- Closes one end of a bed beam and bolts it to the next module, or to an end plate at the end of the bed.
- Datum: the beam's axis, y outward, z up. The beam is a 160 x 160 x 8 mm tube, welded on. A 10 mm rib on the tube's inner side, at z = 54 to 64, reaches 45 mm inward and is welded to the flange's back.
- The next module's flange has M16 threads at (-103, -50), (-103, 27) and (61, 99), for M16 x 40 screws, and a hole at (-103, -12) for a 16 x 40 mm dowel. The dowel is pressed into this flange; of the bed's two beams, only the one that carries the rack has it.
- A 16 x 10 x 80 mm key lies crosswise on the axis, half in each flange, and sets the height.
- The 25 mm end plate is held by M20 x 45 screws at (0, ±40).
- Room: side covers at y = 80; cable tray at y = -130; a rail pad on the beam's top out to y = 36; beyond it, rail blocks pass above z = 125.
- Loads: 8 kN vertically across the joint; 37 kN on the upper M20 screw in a buffer stop.
- The joint face must be true after welding.
- 240 a year.

The screws lie outside the tube, so the plate needs ears. One reaches 45 mm inward for two screws and the dowel, and ends 5 mm from the cable tray. The other stands 38 mm above the beam for the third screw. It starts at y = 41, clear of the rail pad, and stops at z = 118 under the blocks. Between them the top edge is level with the beam, so the pad can run to the joint.

S355 plate is laser-cut with 3 mm to spare. It is faced to 22 mm after welding, when keyway and holes are also cut, because welding pulls the plate out of true. At 22 mm it takes the full 20 mm of M20 thread that the end screws reach, and leaves the M16 screws 18 mm in the neighbour.

The keyway is 5.2 mm deep, so two of them leave 0.4 mm over the key and the faces close first. The key carries 8 kN over 16 x 80 mm, about 6 MPa. The M16 holes are 17.5 mm, because key and dowel do the locating.

The part in CadQuery (millimetres):

```python
"""Beam flange, drawn flat: x and y here are the brief's y and z. The tube is welded on at z = 0; the joint face is z = 22."""

import cadquery as cq

CLEAR = {4: 4.5, 6: 6.6, 8: 9, 10: 11, 12: 13.5, 16: 17.5, 20: 22}
FLANGE_T = 22
EAR = 45
FLANGE = [(-80 - EAR, -80, 10), (80, -80, 12), (80, 118, 8), (41, 118, 8), (41, 80, 3), (-80, 80), (-80, 66, 5), (-80 - EAR, 66, 10)]
END_SCREWS, JOINT_DOWEL = [(0, -40), (0, 40)], (-103, -12)  # the keys set the joint's height, and one dowel, on the rack side, its line
JOINT_BOLTS = [(-103, -50), (-103, 27), (61, 99)]
KEY_L = 80
KEY_W = 16
KEYWAY = 5.2


def flange_layout(hand):
    """Outline, bolts and dowel; the tapped flange, hand -1, is the mirror image of the drilled one."""
    return [[(x, hand * y, *radius) for x, y, *radius in points] for points in (FLANGE, JOINT_BOLTS, [JOINT_DOWEL])]


hand = 1

corners, bolts, dowel = flange_layout(hand)
flange = cq.Workplane("XY").polyline([c[:2] for c in corners]).close().extrude(FLANGE_T)
for x, y, radius in (c for c in corners if len(c) > 2):
    flange = flange.edges("|Z").edges(cq.selectors.NearestToPointSelector((x, y, FLANGE_T / 2))).fillet(radius)

for d, places in ((20, END_SCREWS), (CLEAR[16] if hand > 0 else 16, bolts), (16, dowel)):
    flange = flange.faces(">Z").workplane(origin=(0, 0, FLANGE_T)).pushPoints(places).hole(d)

flange = flange.faces(">Z").workplane(origin=(0, 0, FLANGE_T)).slot2D(KEY_L, KEY_W).cutBlind(-KEYWAY)

result = flange
```
